Inside a thermal cycler, this piece spans the chassis tray and holds the heat sink, the housing's deck and the lid's two latch plates. Datum is the sink's centre at the underside of its ears. The ears reach x ±90, with M3 screws at x ±85.5, y ±48; fins 126 x 120 mm hang below, and a circuit board's two 40 mm tabs reach y -71 at x ±30. Deck screws stand at x 0 and ±60, y ±71, and an air duct hangs from x ±74, y -69 and x ±62, y 160. The tray's sides lie at x ±93, with threads at y -68, 50 and 166, z -114; its rear panel's inner face is at y 209.5, with holes at x ±60, z 10. The lid's cable is tied to the top at x 64, y 140, drops through a grommet for a 16 mm hole at x 78, y 102, and is tied to the right wall at y 5 and -65, z -55. Shutting the lid presses the sink down with 200 N and pulls each latch plate, screwed on at x ±94.5, y -11, z -30 and -44, up with 91 N at x ±99.7. Cooling air enters from both flanks; 4,000 a year.

The press on the sink and the pull on the latch plates nearly cancel, so one piece should join them by a short path. I bend a U from 1.5 mm galvanised sheet, whose walls slip over the tray's sides. The sink's screws lie 9 mm from the walls' outer faces, so the top hardly bends, and the latch plates pull along the walls, only 5 mm outside them.

Laser cutting and bending suits 4,000 a year and this many holes. The top has a 131 x 122 mm opening for the fins, with two bays at the front for the board's tabs. A tongue at the back turns up against the rear panel and ties the bridge to it.

Sheet this thin holds no useful thread, so 20 holes of 4.2 mm take M3 clinch nuts: 14 in the top, four in the walls and two at the back. A 140 x 80 mm window in each wall lets the flank air in.

The model, in build123d:

```python
"""Bridge. Carries the thermal stack, the deck and the strikes.

The brief's datum, the sink's centre at the underside of its ears, lies here at (0, 10, 150).
"""

from build123d import *

CLEAR = 3.4
NUT_D = 4.2
BLOCK_Y = 10
PLUGS = [(x, BLOCK_Y + y) for x in (-60, 0, 60) for y in (-71, 71)]
PIVOT = (-1, 206)
SHEET = 1.5
SINK_Z = 156
SINK = (180, 120)
EAR_T = 6
SINK_SCREWS = [(x, y) for x in (-85.5, 85.5) for y in (-48, 48)]
BOARD_TAB = (30, 40, 12)
TRAY_X = 93
PANEL_Y = 221
SIDES_Y = (-72, 190)
TOP_Z = SINK_Z - EAR_T
SIDE_SCREWS, PANEL_SCREWS = [(y, 36) for y in (-58, 60, 176)], [(-60, 160), (60, 160)]
STRIKE_SCREWS = [(PIVOT[0], z) for z in (120, 106)]
DUCT_SCREWS, DUCT_X = [(-74, -59), (74, -59), (-62, 170), (62, 170)], 67
GROMMET = (78, 112)
WALL_TIES = [(15, 95), (-55, 95)]
TOP_TIE = (64, 150)


def across(face, x0=-170, x1=170):
    """A side outline (y, z), drawn from x0 to x1."""
    return Solid.extrude(Plane.YZ.offset(x0) * face, (x1 - x0, 0, 0))


def bent(points, t=SHEET):
    """The section of a sheet that lies left of a line of corners; all bends have an inside radius of t."""
    left = [Vector(a[1] - b[1], b[0] - a[0]).normalized() for a, b in zip(points, points[1:])]
    with BuildSketch() as section:
        with BuildLine():
            for skin_at in (0, t):
                start = left[0] * skin_at + points[0]
                for corner, a, b in zip(points[1:], left, left[1:]):
                    reach = 2 * t if a.cross(b).Z > 0 else -t
                    centre = (a + b) * reach / (1 + a.dot(b)) + corner
                    bend = ThreePointArc(*(centre - n * (reach - skin_at) for n in (a, (a + b).normalized(), b)))
                    Line(start, bend @ 0)
                    start = bend @ 1
                Line(start, left[-1] * skin_at + points[-1])
            for k in (0, -1):
                Line(points[k], left[k] * t + points[k])
        make_face()
    return section.face()


x, foot, back = TRAY_X + SHEET, 30, PANEL_Y - SHEET
with BuildPart() as bridge:
    add(Solid.extrude(Plane.XZ.offset(-SIDES_Y[0]) * bent([(x, foot), (x, TOP_Z), (-x, TOP_Z), (-x, foot)]), (0, SIDES_Y[1] - SIDES_Y[0], 0)))
    add(across(bent([(SIDES_Y[1] - 10, TOP_Z - SHEET), (back, TOP_Z - SHEET), (back, 168)]), -85, 85))
    with BuildSketch(Plane.XY.offset(TOP_Z)):
        with Locations((0, BLOCK_Y)):
            RectangleRounded(2 * DUCT_X - 3, SINK[1] + 2, 2)
            with Locations((-BOARD_TAB[0], -SINK[1] / 2), (BOARD_TAB[0], -SINK[1] / 2)):
                RectangleRounded(BOARD_TAB[1] + 4, 28, 3)
            with Locations(SINK_SCREWS):
                Circle(NUT_D / 2)
        with Locations(PLUGS + DUCT_SCREWS):
            Circle(NUT_D / 2)
        with Locations(GROMMET):
            Circle(8)
        with Locations(TOP_TIE), Locations((0, -4), (0, 4)):
            SlotOverall(7, 3)
    extrude(amount=-SHEET, mode=Mode.SUBTRACT)
    with BuildSketch(Plane.YZ):
        with Locations((100, 90)):
            RectangleRounded(140, 80, 8)
        with Locations(SIDE_SCREWS):
            Circle(CLEAR / 2)
        with Locations(STRIKE_SCREWS):
            Circle(NUT_D / 2)
        with Locations(WALL_TIES), Locations((0, -4), (0, 4)):
            SlotOverall(7, 3)
    extrude(amount=x, both=True, mode=Mode.SUBTRACT)
    with BuildSketch(Plane.XZ.offset(-back)):
        with Locations(PANEL_SCREWS):
            Circle(NUT_D / 2)
    extrude(amount=SHEET, mode=Mode.SUBTRACT)

result = bridge.part
```
